A roller switch ends the fold on a folding machine. It sits on an upright plate, out beyond the clamping link; this part carries that upright from the machine's side plate. Distances are out from the side plate, heights from the top of the foot.
- Foot: a 6 mm plate on the side plate, 44 mm high, ending at height 0.
- Upright: its inner face stands 131.5 mm out, from 8 mm below to 183 mm above. The switch's screws are at 168 mm.
- The link's strap moves above the foot, out to 72 mm and down to a height of 32 mm.
- A tab for the switch's cable, 32 mm wide and 6 mm thick, joins the rear face about 100 mm out, level with height 0.
- The trip pin pushes the roller mainly downward, 90 mm from the fold axis. As the switch changes over, about 9 N of each 10 N act downward and 4 N forward. The roller is then 177 mm high and 129 mm in front of the middle of this part's plate. There 1 mm of give is 0.6 degrees of fold.
- Indoors, dusty. 150 a year.

The way to the switch leads under the strap and then up outside it, and it must not give under the trip pin. One flat plate standing on edge does this: 6 mm S355, laser cut, then welded to foot, upright and tab.

The lower arm is 44 mm deep at the foot, where the bending is greatest, and tapers to 8 mm at the upright. On that joint alone the upright would be free to tilt, with the switch 168 mm above it. So a stay about 26 mm wide leaves the arm between 58 and 88 mm out, climbs at 60 degrees and meets the upright from 76 to 130 mm up. Arm, stay and upright then form a triangle, which is stiff against the pin's downward push in the plate's own plane.

The roller is in front of that plane, so the push also twists the plate, and the triangle does little against that. About the arm's middle, 20 mm below height 0, 10 N twist with 9 x 129 + 4 x 197 = 1950 N mm. Taken as a strip 6 mm thick, 36 mm deep and 125 mm long, the plate turns by 0.00118 rad. At the roller that is about 0.23 mm, or 0.14 degrees of fold, for each 10 N of push.

The stay's slope also follows the free space. At 72 mm out its upper edge is 25 mm high, 7 mm below the strap's lowest point. Where the cable's tab joins, the arm is still at least 12 mm deep.

CAD program (build123d, mm):

```python
"""Switch bracket. A gusset with a stay, standing out from the side plate.

x runs out from the side plate, y to the rear from the gusset's front face, z up from 2 mm below the top of the foot: a height in the brief is z - 2.
"""

from build123d import *

SIDE_X, SIDE_T = 1026, 25
OUTSIDE = SIDE_X + SIDE_T / 2
SWITCH_X = 1170
BRACKET_T = 6
X = Vector(1, 0, 0)
Y = Vector(0, 1, 0)
Z = Vector(0, 0, 1)


def prism(axis, corners, start, end, rounds=(), mode=Mode.ADD):
    """Extrudes an outline of corners (u, v) or (u, v, radius), with circles (u, v, radius) added, along "x", "y" or "z"."""
    plane, along = {"x": (Plane.YZ.offset(start), X), "y": (Plane.XZ.offset(-start), Y), "z": (Plane.XY.offset(start), Z)}[axis]
    points = [c[:2] for c in corners]
    if sum(a[0] * b[1] - a[1] * b[0] for a, b in zip(points, points[1:] + points[:1])) < 0:
        points.reverse()
    with BuildSketch(plane) as outline:
        if points:
            Polygon(*points, align=None)
        for u, v, radius in (c for c in corners if len(c) == 3):
            fillet(outline.vertices().sort_by_distance((u, v, 0))[0], radius)
        for u, v, radius in rounds:
            with Locations((u, v)):
                Circle(radius)
    extrude(outline.sketch, end - start, dir=along, mode=mode)


reach = SWITCH_X - OUTSIDE
with BuildPart() as piece:
    prism("y", [(BRACKET_T, -42), (reach, -6), (reach, 2), (88, 2), (reach, 78), (reach, 132), (58, 2), (BRACKET_T, 2)], 0, BRACKET_T)

result = piece.part
```
